The power pack of a toy robot stands on its back. Origin: middle of the lower edge next to the robot; x across, y up, z away from it.

It holds:
- two AA cells (14.5 x 50.5), three 6 mm contact strips, and springs pushing each cell with 5 N;
- a slide switch, 12.7 x 6.9 x 8, lever upward;
- a socket, 5.9 x 4.5 x 6, plugged from above at x 12;
- a fuse disc, 6.9 x 3.

It fits:
- a cradle with its floor at y 0, sides x ±24.7, and slots at x ±18, 4.3 wide, z 8.8 to 11.8;
- the robot's back at z −0.1;
- the head's eave at y 73, which reaches out to z 7 and is relieved to y 73.3 for x ±4.2; behind it wedges grip a tab 8 wide and 1.8 thick, up to y 76.3;
- a lid and a cover at z 15.8, each with a 2.2 mm screw. The lid's is at y −3.7, where the cradle is open for x ±4.1. The cover's is at y 68.2, driven from the robot's side. The lid's tongue, 18 wide and down to z 14.6, reaches under the cover to y 60.6.

A reversed cell must make no contact. 100,000 a year.

Cells, switch and socket all go in from the lid's side, so the box is an open tray, 49 x 73 x 15.8 mm, moulded in ABS with 1.2 mm walls and a 1.1 mm floor. A cross wall parts the cells from the switch bay.

The cells lie along the side walls, kept there by short ribs. That leaves about 17 mm between them for the contacts' posts. Each contact drops between a pad and a buttress and snaps under a barb, which steel through the floor forms, so no slides are needed.

At each plus plate two shoulders stand 0.6 mm proud. A cell's pip reaches past them; the flat end of a reversed cell does not.

Ribs hold the switch and the socket at their sides, from below and from the robot's side, and the cover shuts the open face.

Two lugs, 4 mm long, drop into the cradle's slots, and the tab goes behind the eave. A boss below the tray takes the lid's screw, outside the cell bay.

CAD program (CadQuery, mm):

```python
"""Battery box."""

from math import radians, tan
import cadquery as cq

THIN = 1.2  # small mouldings
DRAFT = 1
DEEP_DRAFT = 0.6  # tall walls
PLAY = 0.2
PEG_GRIP = 4.3
BOX_W, BOX_H, BOX_D, BOX_FLOOR = 49, 73, 15.8, 1.1
CELL_X, CELL_Y, CELL_Z = 15.5, 29.3, 8.4
TROUGH_Y, TROUGH_L = 14, 6  # two short ribs keep each cell at its wall
BAY_Y = 2 * CELL_Y - THIN
LUG_X, LUG_W, LUG_Z, LUG_L = 18, 4, (9, 11.4), 4
TAB_W, TAB_H, TAB_T = 8, 3.3, 1.8
FLUTE_Y, FLUTE_W, FLUTE_L = (39.5, 54), 1.2, 10  # grooves in the sides
TONGUE_W = 18
SCREW_HEAD_D = 4.2
PILOT_D = 1.7
CLEAR_D = 2.4
LID_SCREW_Y, LID_SCREW_Z, LID_BOSS_Z = -3.7, 15.1, 3.6
COVER_SCREW_Y, COVER_SCREW_Z = 68.2, 5
KEEPER = (1.8, 4, 0.4)  # washer that keeps the lid's screw captive: bore, outside, thickness
BOSS_D = 7
FITTING_Y = BOX_H - 1.5  # tops of the switch and the socket
SWITCH, SWITCH_X, SWITCH_Z = (12.7, 6.9, 8), -12, 12.3
SWITCH_LEVER = (4, 3, 4)
SWITCH_TRAVEL = 4
SOCKET, SOCKET_X, SOCKET_Z = (5.9, 4.5, 6), 12, 13.5  # two poles at 2.0 pitch, as JST PH
PLUG = (4.7, 3.3, 9)
STRIP_T = 0.3
STRIP_W = 6
ROOT_X = 8
JOGGLE = 1.3
TAG_X = 1.3
POST_X, POST_W, BUTTRESS_X = 5.1, 2.2, 2.9
CONTACT_Y = 26.5  # from the middle of the bay to a contact's root
POLE_Y = CONTACT_Y + JOGGLE - STRIP_T / 2  # and to the face of its plate
PIP_R, SHOULDER_H = 3.1, 0.6  # shoulders at each plus plate keep a reversed cell off it
MARK, MARK_X, MARK_Y = (4.4, 1, 0.4), 3.6, 13  # polarity marks: length, stroke, height


def lean(height, angle=DEEP_DRAFT):
    return height * tan(radians(angle))


def prism(points, z0, z1, draft=0):
    """An upright prism that narrows from z0 toward z1."""
    if z1 < z0:
        points = [(x, -y) for x, y in reversed(points)]
    plane = cq.Plane((0, 0, z0), (1, 0, 0), (0, 0, z1 - z0))
    return cq.Workplane(plane).polyline(points).close().extrude(abs(z1 - z0), taper=draft)


def block(x, y, z, draft=0):
    """A box over three ranges that narrows toward the second z."""
    return prism([(x[0], y[0]), (x[1], y[0]), (x[1], y[1]), (x[0], y[1])], *z, draft)


def across(points, x0, x1):
    """A side outline (y, z) drawn out from x0 to x1."""
    return cq.Workplane("YZ", origin=(x0, 0, 0)).polyline(points).close().extrude(x1 - x0)


def turned(points, x=0, y=0):
    """An outline (r, z) turned about an upright axis."""
    return cq.Workplane("XZ", origin=(x, y, 0)).polyline(points).close().revolve(360, (0, 0, 0), (0, 1, 0))


def pin(x, y, d, z0, z1, draft=0):
    """A round pin that narrows from z0 toward z1."""
    return turned([(0, z0), (d / 2, z0), (d / 2 - lean(abs(z1 - z0), draft), z1), (0, z1)], x, y)


def peg_hole(x, y, d, mouth_z, floor_z):
    """A hole with a lead-in and a straight seat; beyond the seat it has draft."""
    way, r = (1 if floor_z > mouth_z else -1), d / 2
    end = r - lean(abs(floor_z - mouth_z) - PEG_GRIP + 0.3, 0.7)
    return turned([(0, mouth_z), (r + 0.3, mouth_z), (r, mouth_z + way * 0.3), (r, mouth_z + way * (PEG_GRIP - 0.3)), (end, floor_z), (0, floor_z)], x, y)


def pair(solid):
    """A feature of the right side, and its mirror image."""
    return solid.mirror("YZ", union=True)


def tray_room(y0, y1):
    x = BOX_W / 2 - THIN
    return block((-x, x), (y0, y1), (BOX_D, BOX_FLOOR), DEEP_DRAFT)


def box_plate():
    outline = cq.Sketch().rect(BOX_W, BOX_H).vertices().fillet(1.5)
    plane = cq.Plane((0, BOX_H / 2, BOX_D), (1, 0, 0), (0, 0, -1))
    return cq.Workplane(plane).placeSketch(outline).extrude(BOX_D, taper=DRAFT)


def nest(x, size, z):
    """Ribs that hold the switch or the socket at its sides, from below and from the robot's side."""
    half, y, seat = size[0] / 2 + 0.05, FITTING_Y - size[2] - 0.05, z - size[1] / 2 - 0.05
    corner = [(half + 1.2, BOX_H - 0.6), (half - 0.1, BOX_H - 0.6), (half - 0.1, y + 0.1), (half - 0.9, y + 0.1), (half - 0.9, y - 1.2), (half + 1.2, y - 1.2)]
    ribs = cq.Workplane()
    for s in (-1, 1):
        ribs = ribs.union(prism([(x + s * u, v) for u, v in corner[::s]], BOX_FLOOR, BOX_D - 1.6, DEEP_DRAFT))
        ribs = ribs.union(block(sorted((x + s * (half - 1.3), x + s * (half + 0.5))), (y - 0.3, BOX_H - 0.6), (BOX_FLOOR, seat), DEEP_DRAFT))
    return ribs


def top_openings():
    """For the switch's lever and the plug; the cover closes them on the side away from the robot."""
    lever = (SWITCH_LEVER[0] + SWITCH_TRAVEL + 1) / 2
    return [block((x - half, x + half), (FITTING_Y - 1, BOX_H + 3), (BOX_D + 1, z), DRAFT)
            for x, half, z in ((SWITCH_X, lever, SWITCH_Z - SWITCH_LEVER[1] / 2 - 0.5), (SOCKET_X, PLUG[0] / 2 + 0.3, SOCKET_Z - PLUG[1] / 2 - 0.3))]


def rib(side, x, width=THIN):
    """A drafted rib on the floor of the box, from its side outline (y, z)."""
    return across(side, x - width, x + width).intersect(
        block((x - width / 2, x + width / 2), (-5, BOX_H), (BOX_FLOOR, BOX_D), DEEP_DRAFT))


def contact_posts():
    """For each contact: the way to its wall, the y of its root, and the x of the post that holds it."""
    return [(way, CELL_Y + way * CONTACT_Y, x) for way, x in ((-1, 0), (1, -POST_X), (1, POST_X))]


def barb_windows():
    """Where steel comes through the floor to form the barbs of the contact posts."""
    return [block((x - POST_W / 2 - 0.2, x + POST_W / 2 + 0.2), sorted((y - way * (STRIP_T / 2 + 0.3), y + way * 1.1)), (-1, CELL_Z + STRIP_W / 2 + PLAY), 0.8)
            for way, y, x in contact_posts()]


def contact_grips():
    """Each contact's root lies between a pad at the wall and a buttress, and snaps under the barb of a post."""
    face, seat, top = STRIP_T / 2, CELL_Z - STRIP_W / 2, CELL_Z + STRIP_W / 2 + PLAY
    post = [(-face - 0.2, BOX_FLOOR), (-face - 0.1, top), (face + 0.2, top), (face + 0.2, top + 0.3), (-face - 0.3, top + 1.8), (-face - 1.3, top + 1.8), (-face - 1.8, BOX_FLOOR)]
    pad = [(2, BOX_FLOOR), (-0.8, BOX_FLOOR), (-0.7, seat), (face - 0.02, seat), (face + 0.05, top), (face + 0.6, top + 1.5), (2, top + 1.5)]
    buttress = [(0.06 - face, BOX_FLOOR), (-face - 0.05, top), (-face - 0.6, top + 1.5), (-face - 3, top + 1.5), (-face - 6, BOX_FLOOR)]
    grips = cq.Workplane()
    for way, y, x in contact_posts():
        grips = grips.union(rib([(y + way * u, z) for u, z in post], x, POST_W))
    for way in (-1, 1):
        for side, x in ((pad, ROOT_X - 0.9), (buttress, BUTTRESS_X)):
            grips = grips.union(pair(rib([(CELL_Y + way * (CONTACT_Y + u), z) for u, z in side], x)))
    return grips


def polarity():
    """Two shoulders at each plus plate, which admit only the cell's pip, and a plus and a minus beside each cell."""
    length, stroke, high = MARK
    face, wall = POLE_Y - SHOULDER_H, CELL_Y - THIN / 2
    features = (
        cq.Workplane("XY", origin=(0, CELL_Y, BOX_FLOOR))
        .rarray(2 * MARK_X, 2 * MARK_Y, 2, 2)
        .rect(length, stroke)
        .extrude(high)
        .pushPoints([(-MARK_X, MARK_Y), (MARK_X, -MARK_Y)])
        .rect(stroke, length)
        .extrude(high)
    )
    for way in (-1, 1):
        x = -way * CELL_X
        for at, width, top, ramp in ((x, 3, CELL_Z - PIP_R, 0), (x - way * (PIP_R + 0.9), 1.6, CELL_Z + PIP_R, 3)):
            side = [(wall, BOX_FLOOR), (face - 0.08, BOX_FLOOR), (face + 0.03, top), (wall, top + ramp)]
            features = features.union(rib([(CELL_Y + way * u, z) for u, z in side], at, width))
    return features


def make_battery_box():
    seat = LID_SCREW_Z - THIN - KEEPER[2]
    tab = block((-TAB_W / 2, TAB_W / 2), (BOX_H - 1, BOX_H + TAB_H), (0, TAB_T)).edges("|Z and >Y").fillet(1)
    lug = block((LUG_X - LUG_W / 2, LUG_X + LUG_W / 2), (-LUG_L, 1), LUG_Z).edges("|Z and <Y").fillet(1)
    box = (
        box_plate()
        .union(tab)
        .union(block((-TAB_W / 2, TAB_W / 2), (BOX_H - 1, BOX_H + 0.18), (TAB_T, BOX_D), DEEP_DRAFT))  # draft behind the tab
        .union(pair(lug))
        .union(pin(0, LID_SCREW_Y, BOSS_D - 1.4, seat, LID_BOSS_Z, DRAFT))
        .union(block((-1.6, 1.6), (LID_SCREW_Y + 1.5, 1), (seat, LID_BOSS_Z), DRAFT))
    )
    for y in FLUTE_Y:
        box = box.cut(pair(block((BOX_W / 2 - 0.65, BOX_W / 2 + 1), (y - FLUTE_W / 2, y + FLUTE_W / 2), (0, FLUTE_L), DEEP_DRAFT)))
    box = box.cut(tray_room(THIN, BAY_Y)).cut(tray_room(BAY_Y + THIN, BOX_H - THIN))
    for y in (CELL_Y - TROUGH_Y, CELL_Y + TROUGH_Y):
        box = box.union(pair(block((CELL_X - 8.6, CELL_X - 7.35), (y - TROUGH_L / 2, y + TROUGH_L / 2), (BOX_FLOOR, CELL_Z + 1), DEEP_DRAFT)))
    box = (
        box.union(contact_grips())
        .union(polarity())
        .union(nest(SWITCH_X, SWITCH, SWITCH_Z))
        .union(nest(SOCKET_X, SOCKET, SOCKET_Z))
        .union(pin(0, COVER_SCREW_Y, BOSS_D, BOX_FLOOR, COVER_SCREW_Z + THIN, DRAFT))
        .union(block((-2, 2), (COVER_SCREW_Y, BOX_H - 0.6), (BOX_FLOOR, COVER_SCREW_Z + THIN), DRAFT))
        .cut(pair(block((TAG_X - 0.6, TAG_X + 0.6), (BAY_Y - 0.6, BAY_Y + 2), (BOX_D + 1, CELL_Z - STRIP_W / 2), DEEP_DRAFT)))
        .cut(block((-TONGUE_W / 2 - 0.3, TONGUE_W / 2 + 0.3), (BAY_Y - 0.6, BAY_Y + 2), (BOX_D + 1, BOX_D - THIN - PLAY)))
    )
    for opening in [*top_openings(), *barb_windows()]:
        box = box.cut(opening)
    return (
        box.cut(pin(0, COVER_SCREW_Y, SCREW_HEAD_D + 0.7, 0, COVER_SCREW_Z, DRAFT))
        .cut(pin(0, COVER_SCREW_Y, CLEAR_D, 0, BOX_D))
        .cut(peg_hole(0, LID_SCREW_Y, PILOT_D, seat, LID_BOSS_Z + THIN))
    )


result = make_battery_box()
```
